- Job: hold an upright M12 limit sensor beside a travelling saddle's track.
- Datum: the midpoint between two M5 threads, 130 mm apart on a level line in the beam's vertical face. The wall is 5 mm thick, and its flat ends 19 mm above this line.
- Sensor axis: 20 mm out from the face, midway between the threads. Its sensing face looks up, 31.5 mm above the line. The thread runs from 3 to 42 mm below that face, and a nut 6 mm high and 18 mm across flats locks it on each side.
- A steel dog passes overhead, its underside 33.5 mm above the line. Nothing else may touch it.
- Load: the sensor's 25 g and the tug of its cable. Indoor hall.
- Quantity: 60 a year.

The sensor stands upright beside a vertical wall, so an angle of 3 mm steel sheet fits: one leg on the wall, one level shelf for the sensor. It is laser-cut and bent once.

The shelf's top lies 19 mm above the screw line, level with the end of the beam's flat. The upper nut then ends at 25 mm, 8.5 mm below the passing dog. The sensor's thread covers this height, so its 2 mm gap can be set with the two nuts.

The shelf reaches 34 mm out. A nut is 20.8 mm across its corners, which leaves 3.6 mm to the shelf's edge and 6.6 mm to the upright leg. The hole is 12.5 mm.

The leg is 30 mm high and the bracket 170 mm long, so 20 mm of sheet remains beyond each screw. Both screws lie well to the side of the sensor, where a key reaches them from the front.

The model, in CadQuery:

```python
"""Track sensor bracket. The origin lies in the beam's face, level with the shelf's top, 19 mm above the datum between the threads; z points up and the shelf reaches toward -y."""

import cadquery as cq

CLEAR = {3: 3.4, 4: 4.5, 5: 5.5, 6: 6.6, 8: 9, 10: 11, 12: 13.5, 14: 15.5, 16: 17.5}
SHEET = 3  # thickness and inside bend radius
TRACK_SENSOR_OUT = 20
TRACK_SENSOR_HOLES = 130
TRACK_SENSOR_DROP = 19
SENSOR_HOLE = 12.5

bracket = (
    cq.Workplane("YZ")
    .moveTo(0, -30)
    .lineTo(0, -2 * SHEET)
    .tangentArcPoint((-2 * SHEET, 0), relative=False)
    .lineTo(-34, 0)
    .lineTo(-34, -SHEET)
    .lineTo(-2 * SHEET, -SHEET)
    .tangentArcPoint((-SHEET, -2 * SHEET), relative=False)
    .lineTo(-SHEET, -30)
    .close()
    .extrude(85, both=True)
)
bracket = (
    bracket.faces(">Y")
    .workplane(origin=(0, 0, -TRACK_SENSOR_DROP))
    .rarray(TRACK_SENSOR_HOLES, 1, 2, 1)
    .hole(CLEAR[5], SHEET)
)
bracket = (
    bracket.faces(">Z")
    .workplane(origin=(0, -TRACK_SENSOR_OUT, 0))
    .hole(SENSOR_HOLE, SHEET)
)

result = bracket
```
